Cooling water at 3 bar and 0.5 l/min must reach a nozzle that sprays level across the top of a hot control box on a firefighting robot. The supply is an upright compression socket for 8 mm tube, 12 mm deep; measured from the socket's floor, the box's wall is 35 mm to the side and its top 133 mm up, and the nozzle's end must lie at least 50 mm past that wall and 50 mm above the top. The nozzle grips the last 10 mm of an 8 mm tube, nothing else supports the line, and one is needed a year.

Both ends are made for 8 mm tube, so one bent length does the job without a joint to leak. I use stainless 304 with a 1 mm wall: it stands heat and wet without paint, and is stiff enough to carry a small nozzle on its own. The 6 mm bore passes 0.5 l/min at about 0.3 m/s, so it takes almost nothing from the 3 bar.

The tube rises 194 mm and turns once, level, to reach 95 mm. That puts its end 61 mm above the box and 60 mm past the wall. The bend's radius is 24 mm, three diameters, which a hand bender makes without flattening the tube. It leaves 71 mm straight after the bend, far more than the nozzle's union needs.

The model, in CadQuery:

```python
"""Low pipe."""

import cadquery as cq

d = 8
wall = 1
r = 24
rise, reach = 194, 95  # rise and reach of the spray pipe

path = (
    cq.Workplane("XZ")
    .moveTo(0, 0)
    .lineTo(0, rise - r)
    .tangentArcPoint((r, rise), relative=False)
    .lineTo(reach, rise)
)

tube = cq.Workplane("XY").circle(d / 2).circle(d / 2 - wall).sweep(path)

result = tube
```
